This closes one side of the connector box behind a robot's base, and holds the connector panel against tugs on the cables. There are two in each robot, so 2,000 a year; one part should serve left and right.

Measure x rearward from the base's rear face, y from the centre line, z from the bench. The base has M3 threads at y 45, z 21 and 44, and a cable opening that ends at y 36. The panel's inner face is at x 52.5. It is 126 mm wide, from z 2 to z 63, and its M3 screws come through at y 55, z 9 and 56. Nuts behind the panel reach out to y 48.7. A hood closes the top. Motor leads at 200 V pass through the box, so metal that can be touched must be earthed; the base is. Indoor use, no gap over 2.5 mm.

The part has to join two parallel faces 52.5 mm apart and close the side between them, which is a channel. It is laser cut from 2 mm DC01 steel, bent twice with a 2 mm inside radius, and painted.

With paint all over, the part would have no sure contact with the base, and so no earth. The front lip's whole face toward the base is therefore masked for painting, and the two base screws clamp it metal to metal. A thin smear of contact grease keeps the bare steel from rusting. The base must be bare under the lip too: its designer is asked to mask the rear face on both sides, from y 39 to 60 and up to z 64, which is 1 mm past the lip's flat face.

The front lip runs in to y 40, around the two base screws and clear of the cable opening. The rear lip stops at y 49.5, 0.8 mm short of the panel's nuts. It has two 4.2 mm holes for clinch nuts, because nobody can hold a loose nut there once the box is closed. These holes end 1.9 mm from the bend, where about 4 mm is usual, so bending would pull them oval. They are laser cut at 3 mm and drilled to 4.2 mm after bending.

The channel is 61 mm high, from z 2 to z 63, so the gap to the bench stays at 2 mm. Both hole pairs lie evenly about mid-height, z 32.5. Turned upside down, the same piece fits the other side.

The model, in OpenSCAD:

```openscad
// Box side, in its place on the robot.
//
// x runs forward from the robot's upright axis, so the base's rear face is at x = -90.5; y and z are as in the brief.
// The front lip's face at x = -90.5 is masked for painting, as it earths the part.

$fn = 96;
eps = 0.01;

CLEARANCE = 3.4;  // M3
CLINCH_HOLE = 4.2;
BASE_HALF = 63;
REAR_FACE = -90.5;
BOX_REAR = -143;
BOX_TOP = 63;
SHEET = 2;
BOX_LIPS = [40, 49.5];  // y of the front and rear lips' ends
BOX_SCREWS = [[45, 21], [45, 44]];  // y, z
PANEL_SCREWS = [[55, 9], [55, 56]];
BOX_BOTTOM = 2;

// A block about the two bends' centres, rounded at its +y corners.
module bend_block(radius, low) {
    near = BOX_REAR + 2 * SHEET;
    far = REAR_FACE - 2 * SHEET;
    hull() {
        for (x = [near, far])
            translate([x, BASE_HALF - 2 * SHEET]) circle(radius);
        translate([near - radius, low]) square([far - near + 2 * radius, SHEET]);
    }
}

// The section of the folded sheet, with an inside radius of one thickness.
module folded() {
    difference() {
        bend_block(2 * SHEET, BOX_LIPS[0]);
        bend_block(SHEET, BOX_LIPS[0] - eps);
        // the rear lip is shorter
        translate([BOX_REAR - eps, BOX_LIPS[0] - eps])
            square([SHEET + 2 * eps, BOX_LIPS[1] - BOX_LIPS[0] + eps]);
    }
}

// Holes along x through a lip whose low side is at x.
module drill(points, x, d) {
    for (p = points)
        translate([x - eps, p[0], p[1]])
            rotate([0, 90, 0])
                cylinder(d = d, h = SHEET + 2 * eps);
}

difference() {
    translate([0, 0, BOX_BOTTOM])
        linear_extrude(height = BOX_TOP - BOX_BOTTOM)
            folded();
    drill(BOX_SCREWS, REAR_FACE - SHEET, CLEARANCE);
    drill(PANEL_SCREWS, BOX_REAR, CLINCH_HOLE);
}
```
